Each gripper can take three M8 switches, and each switch needs a clamp that holds it upright against the body without crushing its thread. The datum is a flat on the body: the switch, 7.9 mm over its thread, rests in a groove with its axis 1.9 mm outside the flat, and two M3 threads lie 6.5 mm to either side of it, for countersunk screws with 6 mm heads, tightened to 0.2 N m. A ledge overhangs 5.4 mm above the line of the screws, and nothing may stand more than 9 mm out from the flat. Users often fit no switch, and the clamp then stays on the body. The work is indoors, and 4,500 are needed a year.

The clamp must grip a thread gently and be made 4,500 times a year, which suits a moulding. Acetal is tough and gives a little under the screws. The mould parts at the seating face, and 1° of draft lets the piece out.

- The block is 20 × 10.6 × 7.5 mm. Half its height is 5.3 mm, so it clears the ledge by 0.1 mm.
- The saddle has a radius of 4.05 mm round a centre 1.4 mm above the seat, so it is 5.45 mm deep. The switch reaches 5.85 mm, so it holds the block 0.4 mm off the body and the screws always clamp it. The front then stands at 7.9 mm.
- Each screw pulls with roughly 0.2 / (0.2 × 0.003) = 330 N. More torque would overstrain the plastic over the saddle, where 2 mm is left.
- Four pockets, 5 mm deep, thin the thick corners against sink marks.

The part in build123d (millimetres):

```python
"""Sensor bracket. Its screws, at 0.2 N m, draw the saddle tight round a switch before the feet can seat; without one it lies on the housing (z = 0)."""

from math import radians, tan
from build123d import *

SENSOR_R = 32.0
SENSOR_D = 8.1
SENSOR_FLAT = 30.0
BRACKET_W = 20.0
BRACKET_H = 10.6
BRACKET_T = 7.5
BRACKET_DRAFT = 1
BRACKET_PITCH = 13.0
BRACKET_HOLE_D = 3.2
BRACKET_CORNER = 1.0
SENSOR_THREAD_D, BRACKET_NIP = 7.9, 0.4  # over an M8 x 1 thread; a switch holds the bracket so far off the housing
CORE_L, CORE_W, CORE_DEPTH, CORE_BLEND, CORE_PITCH = 3.2, 1.3, 5.0, 0.5, (14.0, 6.8)  # four pockets in the bracket's seating face
BRACKET_SCREW = (3, 12, 6.0, 2.0)
DOWN = (Align.CENTER, Align.CENTER, Align.MAX)


def hole(d, depth, mouth=0.0):
    """Feature: a hole down from the current places, its mouth chamfered."""
    Cylinder(d / 2, depth, align=DOWN, mode=Mode.SUBTRACT)
    if mouth:
        Cone(d / 2, d / 2 + mouth, mouth, align=DOWN, mode=Mode.SUBTRACT)


middle, lean = SENSOR_R - SENSOR_FLAT - (SENSOR_D - SENSOR_THREAD_D) - BRACKET_NIP, tan(radians(2 * BRACKET_DRAFT))
with BuildPart() as bracket:
    with BuildSketch():
        RectangleRounded(BRACKET_W, BRACKET_H, BRACKET_CORNER)
    extrude(amount=BRACKET_T, taper=BRACKET_DRAFT)

    # Saddle for the switch
    with BuildSketch(Plane.XZ):
        with BuildLine():
            r = SENSOR_D / 2
            ThreePointArc((r, middle), (0, middle + r), (-r, middle))
            Polyline((-r, middle), (-r - lean * middle, 0), (r + lean * middle, 0), (r, middle))
        make_face()
    extrude(amount=BRACKET_H, both=True, mode=Mode.SUBTRACT)
    with Locations((0, 0, BRACKET_T)), GridLocations(BRACKET_PITCH, 0, 2, 1):
        hole(BRACKET_HOLE_D, BRACKET_T, (BRACKET_SCREW[2] - BRACKET_HOLE_D) / 2)
    with BuildSketch():
        with GridLocations(*CORE_PITCH, 2, 2):
            SlotOverall(CORE_L, CORE_W)
    extrude(amount=CORE_DEPTH, taper=BRACKET_DRAFT, mode=Mode.SUBTRACT)
    fillet(bracket.edges(Select.LAST).group_by(Axis.Z)[-1], CORE_BLEND)

result = bracket.part
```
